Design the roof half of a small folding camera drone; 30,000 a year, dry outdoor use. Datum: ground z = 0, centreline x = 0, nose toward −y.

- The lower half meets it at z 33.5. Screws come from below: 1.7 mm at the arm pivots (±45.5, ±53.5), 1.4 mm at (±18.7, −63).
- Four arms, 11 mm wide with tops at z 38.6 and 4.25 mm bores, swing 123.5° inward from 31° off crosswise.
- A detent spring lies under each arm's root in the lower half. The roof must hold its tail down at z 30.05, 17.6 to 18.8 mm inboard of the pivot, in line with the open arm.
- Camera trunnions, 7 mm, lie at y −57, z 33.5. The camera between them is 31.3 mm wide and 29.2 mm round, and tilts 90° up and down.
- Nose lights fill slots at x ±23 to 28.5.
- A battery 27 mm wide, top at z 40.7, enters through the tail, under a deck of the lower half that is 30.6 mm wide and reaches z 42.4.
- Inside, parts reach z 51.2 (54.7 under the sensor) and leads z 54. A 13.5 x 6.6 mm button passes the roof at y 7.5; its 15.3 x 8.4 mm flange, top at z 54, keeps it in.
- A sensor with a 14 x 5.8 mm plug seats at y −16.3, z 55.6; its hooks need an edge at z 51. Its foot is 16 x 8 mm, and a fin on the plug's front, at x 2.6 to 4, reaches y −20.2.

A hard landing lifts an arm with 21 N, 49.7 mm from its pivot.

The roof has to guide four arms, close over the camera's trunnions and take every screw from below, so it is one ABS moulding, painted, that pulls straight up. The skin is 1.3 mm thick and its sides have 1.2° of draft.

Over each arm the cheek is 2 mm thick, because a landing levers the arm up against it. A 9 mm collar there gives the arm a flat face to turn on. A 4 mm post reaches down to the seam, and the pivot screw threads into it, so the four hinges also hold the shells together.

Ribs 1.3 mm thick at their tips tie the shoulders' roots to the roof. Draft makes them 1.6 mm thick where they meet it, more than the skin, so sink marks can show there through the paint. The rear pair is one arch over the battery's deck. The arm slots' ends lean 3°, so that the mould's halves can shut on each other, and they back up the lower half's stops, which the arm meets first.

A walled socket under the roof takes the sensor's plug. Its lower edge at z 51 is what the hooks catch, and an off-centre keyway admits the plug one way only.

CAD program (CadQuery, mm):

```python
"""Upper shell. Right is +x, as seen from the front."""

import math
import cadquery as cq

SEAM = 33.5  # height of the level joint between the shells
WALL, RIB = 1.3, 1.3
DRAFT = 1.2  # of the body's sides
BOSS_DRAFT = 0.6
SHUT_OFF = 3  # lean of a window's edges, where the mould's halves shut on each other
INSIDE_R, RIB_R = 0.6, 0.3  # inside corners between walls, and at the roots of ribs
NOTCH_X, NOTCH_Y, NOTCH_R = 19.5, -42, 3  # the camera's bay between the prongs
NOTCH_CHAMFER = 2.5
SEAM_LINE = [(31.2, -63), (31.2, -62), (31.2, -61), (31.2, -57), (31.2, -52), (31.2, -44), (31.2, -35), (26.5, -29), (22, -23), (22, -14), (22, -3),
             (22, 10), (22, 23), (22, 33), (25.5, 43), (25.5, 51), (25.5, 56), (25.5, 59), (25.5, 60.5), (25.5, 61.5)]
ROOF = [(-69.4, 31.5, 22.6, -73, 31.5, 18, -67.6, 31.5, 31.5, 1),
        (-69.2, 38, 22.6, -72.7, 39, 18, -67.3, 38, 38, 1),
        (-68.7, 44.9, 22.6, -72, 47.7, 18, -66.7, 44, 44, 1),
        (-60, 46.7, 22.6, -62, 50.6, 18, -59.5, 46.2, 46.2, 1),
        (-52, 48.3, 22.6, -52, 53.2, 18, -52, 48.4, 48.4, 1),
        (-44, 49.9, 22.6, -44, 55, 18, -44, 50.5, 50.5, 1),
        (-35, 51.6, 22.6, -35, 56.1, 17.5, -35, 53, 53.2, 1),
        (-29, 52.8, 21.6, -29, 56.4, 16, -29, 54.4, 54.6, 1),
        (-23, 53.8, 18.8, -23, 56.6, 14, -23, 55.6, 55.8, 1),
        (-14, 54.2, 18.4, -14, 56.9, 13, -14, 56.7, 56.8, 1),
        (-3, 54, 18.4, -3, 56.8, 12, -3, 57, 57.1, 1),
        (10, 53.2, 18.4, 10, 56, 12, 10, 56.3, 56.5, 1),
        (23, 51.8, 18.4, 23, 54.6, 12, 23, 54.9, 55.1, 1),
        (33, 50.4, 18.4, 33, 53.3, 12, 33, 53.6, 53.8, 1),
        (43, 48, 18.8, 43, 51.9, 12, 43, 52.2, 52.4, 1.5),
        (51, 46.6, 19, 51, 50.6, 12, 51, 50.9, 51.1, 2),
        (58, 45.2, 19, 57.5, 49.5, 12, 57.5, 49.8, 50, 2.5),
        (65, 42, 19, 64.4, 47.4, 12, 64.4, 47.7, 47.8, 2.5),
        (65.9, 37, 19, 65.1, 38, 12, 65.1, 38, 38, 2.5),
        (66.2, 31.5, 19, 65.3, 31.5, 12, 65.3, 31.5, 31.5, 2.5)]
PANEL = [(-11, 1.5), (11, 1.5), (14.5, 13), (11, 32.5), (-11, 32.5), (-14.5, 13)]  # raised shield on the roof
PANEL_RISE = 0.45
SCOOP_W, SCOOP_Y, SCOOP_SINK = 17.5, (2.8, 20.5), 0.15  # finger hollow round the power button
PIVOT_X, PIVOT_Y = 45.5, 53.5
ARM_OPEN, ARM_FOLD = 31, 123.5  # sweep of the open arm; its travel
SHOULDER_R, SHOULDER_FLARE, SHOULDER_ROOT = 7.7, 7, 20
SHOULDER_Z, SHOULDER_WALL, CHEEKS = (26.5, 41), 1.2, (1.2, 2)  # the upper cheek bears a landing
BULKHEADS, BULKHEAD_Z = [(-53, 20.5), (-42.5, 18.5), (49.5, 16.2)], 37  # they brace the shoulders' roots: y, inner end
ARM_Z = (30.3, 38.6)
ARM_W = 11
ARM_PLAY = 0.2  # a steel leaf spring in the lower half keeps the arm up against its thrust collar, to 2.1 N of thrust
POST_D = 4
THRUST_D = 9
DETENT_T = 1.2
DETENT_Z = 28.85
DETENT_END = 18.8
TILT_Y = -57
SUPPORT_X, SUPPORT_R = 16.3, 9.3
TRUNNION_D = 7
TRUNNION_PLAY = 0.2
SUPPORT_SCREW = (18.7, -63)
BAR_X = (23, 28.5)
BAR_TOP_Y = (-56.2, -61.2)  # its ends, at its inner and outer edge
SENSOR_Y = -17.5
FOOT_Y, FOOT_SIZE, FOOT_SEAT = 1.2, (16, 8), 55.6
PLUG_SIZE = (14.2, 6)
HOOK_Z = 51
KEY_X, KEY_Y = (2.6, 4), (-3.9, -2)  # a fin on the plug's front: turned about, the module stops before its pins reach the socket
TUNNEL_X, TUNNEL_Y, DECK = 13.8, (-18.6, 62.3), (41, 42.4)
BUTTON_Y = 7.5
BUTTON_SIZE = (13.5, 6.6)
BUTTON_SEAT = 54.4
PILOT = 1.1
BOSS = 3.3
BIG_PILOT = 1.35
LEAD_IN = 0.4
SHOULDER = cq.Location(cq.Vector(PIVOT_X, -PIVOT_Y, 0), cq.Vector(0, 0, 1), -ARM_OPEN)
SUPPORT_SCREWS = [(s * SUPPORT_SCREW[0], SUPPORT_SCREW[1]) for s in (-1, 1)]


def tan(degrees):
    return math.tan(math.radians(degrees))


def polar(r, degrees):
    return r * math.cos(math.radians(degrees)), r * math.sin(math.radians(degrees))


def peg(at, d, root, tip, draft=BOSS_DRAFT):
    """A round boss, or the pin that forms a hole, along z from root to tip; d is its diameter at the tip."""
    base, way, h = cq.Vector(at[0], at[1], root), cq.Vector(0, 0, math.copysign(1, tip - root)), abs(tip - root)
    if draft:
        return cq.Solid.makeCone(d / 2 + h * tan(draft), d / 2, h, base, way)
    return cq.Solid.makeCylinder(d / 2, h, base, way)


def pilot(at, d, mouth, floor):
    """The cored hole for a thread-forming screw; d is its diameter half way down."""
    return peg(at, d - abs(floor - mouth) * tan(BOSS_DRAFT), mouth, floor)


def pad(xs, ys, root, tip, draft=BOSS_DRAFT, r=0):
    """A rectangular rib or pocket along z from root to tip, with its sizes at the tip and corners of radius r."""
    grow = abs(tip - root) * tan(draft)
    section = cq.Sketch().rect(abs(xs[1] - xs[0]) + 2 * grow, abs(ys[1] - ys[0]) + 2 * grow)
    if r:
        section = section.vertices().fillet(r + grow)
    return (
        cq.Workplane("XY", origin=(sum(xs) / 2, sum(ys) / 2, root))
        .placeSketch(section)
        .extrude(tip - root, taper=draft)
        .val()
    )


def post(d, root, tip):
    """An arm's pivot post, with a lead-in."""
    return (
        cq.Workplane("XZ")
        .polyline([(0, root), (d / 2 + abs(tip - root) * tan(BOSS_DRAFT), root), (d / 2, tip - math.copysign(0.3, tip - root)), (d / 2 - 0.3, tip), (0, tip)])
        .close()
        .revolve(360, (0, 0, 0), (0, 1, 0))
        .val()
    )


def about(centre, size):
    return centre - size / 2, centre + size / 2


def lies(edge, x=(-150, 150), y=(-150, 150), z=(-150, 150)):
    """Whether an edge runs between these limits."""
    return all(low <= v <= high for t in (0, 0.5, 1) for v, (low, high) in zip(edge.positionAt(t).toTuple(), (x, y, z)))


def group(*shapes):
    """Features to be added or cut together."""
    return cq.Workplane("XY").newObject(shapes)


def two(*shapes):
    return [*shapes, *(s.mirror("YZ") for s in shapes)]


def four(*shapes):
    """Features drawn round the origin along an open arm, at all four shoulders."""
    front = two(*(s.moved(SHOULDER) for s in shapes))
    return [*front, *(s.mirror("XZ") for s in front)]


def stations(inset=0.0):
    """The skin's stations above the seam, inset inward: seam, crease, ridge, valley, crown, round."""
    rows, base = [], SEAM - 2
    for (x, y), (cy, cz, rx, ry, rz, vx, vy, vz, crown, r) in zip(SEAM_LINE, ROOF):
        rows.append([cq.Vector(x, y, base), cq.Vector(x - abs(cz - base) * tan(DRAFT), cy, cz), cq.Vector(rx, ry, rz),
                     cq.Vector(vx, vy, vz), cq.Vector(0, vy, crown), r])
    for _ in range(2):
        rows = [rows[0], *([p * (1 - t) + q * t for p, q in zip(a, b)] for a, b in zip(rows, rows[1:]) for t in (0.25, 0.75)), rows[-1]]
    out = []
    for k, row in enumerate(rows):
        along = [q - p for p, q in zip(rows[max(k - 1, 0)][:5], rows[min(k + 1, len(rows) - 1)][:5])]
        normal = lambda i, a, b: along[i].cross(row[b] - row[a]).normalized()
        sideways = cq.Vector(along[0].y, -along[0].x, 0).normalized()
        moved = [row[0] - sideways * inset]
        for i in (1, 2, 3):
            m, n = normal(i, i - 1, i), normal(i, i, i + 1)
            moved.append(row[i] - (m + n) * (inset / (1 + m.dot(n))))
        moved.append(row[4] - cq.Vector(0, -along[4].z, along[4].y).normalized() * inset)
        if k in (0, len(rows) - 1):
            moved = [cq.Vector(p.x, p.y, base) for p in moved]
        out.append((*moved, max(row[5] - max(inset, 0) * 0.35, 0.5)))
    return out


def station_wire(seam, crease, ridge, valley, crown, r):
    flip = lambda p: cq.Vector(-p.x, p.y, p.z)
    corners = [seam, crease, ridge, valley, crown]
    ends = [(p + (a - p).normalized() * min(r, (a - p).Length * 0.4), p, p + (b - p).normalized() * min(r, (b - p).Length * 0.4))
            for a, p, b in zip(corners, corners[1:], corners[2:])]
    right, last = [], seam
    for a, p, b in ends:
        right += [(last, a), (a, p, b)]
        last = b
    spans = [*right, (last, cq.Vector(0, 2 * crown.y - last.y, 2 * crown.z - last.z), flip(last)),
             *([flip(p) for p in s[::-1]] for s in right[::-1]), (flip(seam), seam)]
    return cq.Wire.assembleEdges([cq.Edge.makeLine(*s) if len(s) == 2 else cq.Edge.makeBezier(list(s)) for s in spans])


def skin(inset=0.0):
    """The smooth body above the seam; it runs 2 past the seam."""
    return cq.Solid.makeLoft([station_wire(*s) for s in stations(inset)])


def shoulder(inset=0.0, past=0.0):
    """The front right shoulder's half above the seam."""
    r, root = SHOULDER_R - inset + past * tan(1.5), SHOULDER_ROOT - inset * 0.7
    end = SHOULDER_Z[1] - (CHEEKS[1] if inset else 0)

    def rim(degrees):
        x, y = polar(r, degrees - ARM_OPEN)
        return PIVOT_X + x, y - PIVOT_Y

    heel = [rim(s * (90 - SHOULDER_FLARE)) for s in (-1, 1)]
    ways = [180 - ARM_OPEN + s * SHOULDER_FLARE for s in (1, -1)]
    foot = [(root, y + (root - x) * tan(a)) for (x, y), a in zip(heel, ways)]
    return (
        cq.Workplane("XY", origin=(0, 0, SEAM - past))
        .moveTo(*heel[0])
        .threePointArc(rim(0), heel[1])
        .lineTo(*foot[1])
        .lineTo(*foot[0])
        .close()
        .extrude(end - SEAM + past, taper=1.5)
        .faces(">Z")
        .edges("not <X")
        .fillet(INSIDE_R if inset else 0.9)
        .val()
    )


def arm_slot():
    """What the arm sweeps in a shoulder's wall. Above the seam the leaning ends come within 0.06 of it, near its top."""
    half, blunt = ARM_W / 2 + (SEAM - ARM_Z[0] + 2.5) * tan(SHUT_OFF), 4.3
    c, s = polar(1, ARM_FOLD)
    folded = lambda x: (x * c - half * s, x * s + half * c)
    points = [(0, -half), (blunt, -half), (blunt, -9), (12, -9), (12, 18), folded(18), folded(0)]
    return (
        cq.Workplane("XY", origin=(0, 0, SEAM - 2.5))
        .polyline(points)
        .close()
        .extrude(ARM_Z[1] + ARM_PLAY - SEAM + 2.5, taper=SHUT_OFF)
        .val()
    )


def notch(inset=0.0):
    """The camera's bay, which widens away from the seam."""
    x, y, c = NOTCH_X + inset, NOTCH_Y + inset, NOTCH_CHAMFER + inset * 0.6
    reach = 27
    grow = (reach - 3) * tan(BOSS_DRAFT)
    x, y = x + grow, y + grow
    bay = (
        cq.Sketch()
        .polygon([(x, -85), (x, y - c), (x - c, y), (c - x, y), (-x, y - c), (-x, -85), (x, -85)])
        .vertices("not <Y")
        .fillet(NOTCH_R + inset)
    )
    return cq.Workplane("XY", origin=(0, 0, SEAM + reach - 3)).placeSketch(bay).extrude(-reach, taper=BOSS_DRAFT).val()


def support(inset=0.0):
    """The round boss on the right prong that carries the camera."""
    r, x = SUPPORT_R - inset, SUPPORT_X + inset
    return (
        cq.Workplane("XZ", origin=(0, TILT_Y, SEAM))
        .polyline([(x - 0.2, 0), (x - 0.2, 2), (x + 0.05, r - 0.5), (x + 0.5, r), (NOTCH_X + 1 + inset, r), (NOTCH_X + 1 + inset, 0)])
        .close()
        .revolve(360, (0, 0, 0), (1, 0, 0))
        .val()
    )


def body(inset=0.0):
    """The upper half of the body with its prongs, camera supports and shoulders, or the room inside it."""
    front = two(shoulder(inset * SHOULDER_WALL / WALL, 1.5))
    return (
        cq.Workplane(obj=skin(inset))
        .union(group(*front, *(s.mirror("XZ") for s in front)))
        .cut(group(notch(inset).cut(*two(support(inset)))))
        .intersect(cq.Workplane("XY", origin=(0, 0, SEAM)).box(300, 300, 100, centered=(True, True, False)))
    )


def inside():
    """The room in the upper half of the body, rounded where the wall of the camera's bay meets the roof."""
    return (
        body(WALL)
        .edges()
        .filter(lambda e: lies(e, about(0, 2 * NOTCH_X), about(NOTCH_Y + WALL, 1)) and e.positionAt(0.5).z - SEAM > 14)
        .fillet(INSIDE_R)
    )


def rib_roots(room, ys, zs):
    """The edges along which ribs across the body, at these places, meet the walls between two heights."""
    return room.edges().filter(lambda e: any(lies(e, y=about(y, 2.4), z=zs) and abs(e.positionAt(0.5).y - y) > 0.5 for y in ys))


def hollowed(outside, room):
    """The wall between a half body and its room, both of which end on the seam."""
    rim = outside.faces("<Z").val().cut(*room.faces("<Z").vals())
    faces = [*rim.Faces(), *outside.faces("not <Z").vals(), *room.faces("not <Z").vals()]
    return cq.Workplane(obj=cq.Solid.makeSolid(cq.Shell.makeShell(faces)))


def bar_slot(past=2.0):
    """The right light bar's slot above the seam."""
    (x0, x1), (y0, y1) = BAR_X, BAR_TOP_Y
    wider = 0.1 + past * tan(BOSS_DRAFT)
    return (
        cq.Workplane("XY", origin=(0, 0, SEAM - past))
        .polyline([(x0 - wider, -76), (x1 + wider, -76), (x1 + wider, y1 + wider), (x0 - wider, y0 + wider)])
        .close()
        .extrude(20 + past, taper=BOSS_DRAFT)
        .val()
    )


def trunnion_bore():
    """The right trunnion's bearing above the seam; its end in the camera's bay leans."""
    bore = cq.Solid.makeCylinder((TRUNNION_D + TRUNNION_PLAY) / 2, WALL + 2.5, cq.Vector(SUPPORT_X - 2, TILT_Y, SEAM), cq.Vector(1, 0, 0))
    return bore.intersect(pad((SUPPORT_X - 0.5, 30), about(TILT_Y, 20), SEAM - 5, SEAM + 5, SHUT_OFF))


def tail_mouth():
    """The pack's way through the upper shell's tail."""
    return pad(about(0, 2 * TUNNEL_X), (TUNNEL_Y[1], TUNNEL_Y[1] + 7), SEAM - 1, DECK[0], SHUT_OFF)


def foot_pad(grow, root, tip, size=FOOT_SIZE, draft=0):
    return pad(about(0, size[0] + 2 * grow), about(SENSOR_Y + FOOT_Y, size[1] + 2 * grow), root, tip, draft, 0.5 + grow)


def keyway(grow, root, tip):
    """The room for the obstacle module's fin in the roof's socket."""
    y = SENSOR_Y + FOOT_Y
    return pad((KEY_X[0] - grow, KEY_X[1] + grow), (y + KEY_Y[0] - grow, y + KEY_Y[1]), root, tip)


def stop_buttress():
    """It thickens a shoulder's wall where the open arm bears."""
    return pad((0.3, 5), (-9, 0.3 - ARM_W / 2), SHOULDER_Z[1], SEAM - 2)


def detent_clamp(root, tip):
    """The rib that holds a detent spring's tail down."""
    return pad((-DETENT_END, 1.2 - DETENT_END), about(0, 4), root, tip)


def button_pad(grow, root, tip, draft=0):
    return pad(about(0, BUTTON_SIZE[0] + 2 * grow), about(BUTTON_Y, BUTTON_SIZE[1] + 2 * grow), root, tip, draft, 2.5 + grow)


def button_lead_in():
    return button_pad(0.1, BUTTON_SEAT - 0.1, BUTTON_SEAT + LEAD_IN, 45)


cheek = SHOULDER_Z[1] - CHEEKS[1] / 2

# Bulkheads; the rear pair is one arch over the deck
*front, (rear, span) = BULKHEADS
arch = pad(about(0, 66), about(rear, RIB), 58, BULKHEAD_Z).cut(pad(about(0, 2 * span), about(rear, 4), SEAM, DECK[1] + 0.6))
room = inside().cut(group(*two(*[pad((x, 33), about(y, RIB), 58, BULKHEAD_Z) for y, x in front]), arch))
room = (
    rib_roots(room, [y for y, _ in BULKHEADS], (SHOULDER_Z[1] - CHEEKS[1] - 0.1, 60))
    .filter(lambda e: abs(e.positionAt(0.5).x) > BAR_X[0] and not lies(e, y=(-70, -PIVOT_Y), z=SHOULDER_Z))
    .fillet(RIB_R)
)
room = (
    room.cut(group(*[peg(at, BOSS + 1.1, 50, SEAM - 2) for at in SUPPORT_SCREWS]))
    .cut(group(foot_pad(1.1, 60, FOOT_SEAT - 1.1), button_pad(1.3, 60, BUTTON_SEAT)))
    .cut(group(foot_pad(WALL, 60, HOOK_Z, PLUG_SIZE, draft=BOSS_DRAFT), keyway(WALL, 60, HOOK_Z)))
    .cut(group(*four(stop_buttress(), detent_clamp(58, DETENT_Z + DETENT_T))))
)

roof = skin()
panel = (
    cq.Workplane("XY", origin=(0, 0, 50))
    .placeSketch(cq.Sketch().polygon([*PANEL, PANEL[0]]).vertices().fillet(3))
    .extrude(10)
    .intersect(cq.Workplane(obj=roof.translate(cq.Vector(0, 0, PANEL_RISE))))
)
scoop = pad(about(0, SCOOP_W), SCOOP_Y, 60, 53, 0, 3).cut(roof.translate(cq.Vector(0, 0, -SCOOP_SINK)))
outside = body().union(panel).cut(group(scoop))

shell = (
    hollowed(outside, room)
    .cut(group(*four(arm_slot()), *two(trunnion_bore()), *two(bar_slot()), tail_mouth()))
    # Pivot posts with their thrust collars
    .union(group(*four(peg((0, 0), THRUST_D, cheek, ARM_Z[1] + 0.02, 0), post(POST_D, cheek, SEAM), detent_clamp(SEAM, DETENT_Z + DETENT_T))))
    .cut(group(*four(pilot((0, 0), BIG_PILOT, SEAM, SEAM + 5.8))))
    .cut(group(*[peg(at, PILOT, SEAM, SEAM + 4, 0) for at in SUPPORT_SCREWS]))
    .cut(group(foot_pad(0.1, 60, FOOT_SEAT), foot_pad(0, 60, HOOK_Z - 1, PLUG_SIZE, draft=BOSS_DRAFT), button_pad(0.15, 60, 50)))
    .cut(group(keyway(0.15, 60, HOOK_Z - 1), button_lead_in()))
)

result = shell
```
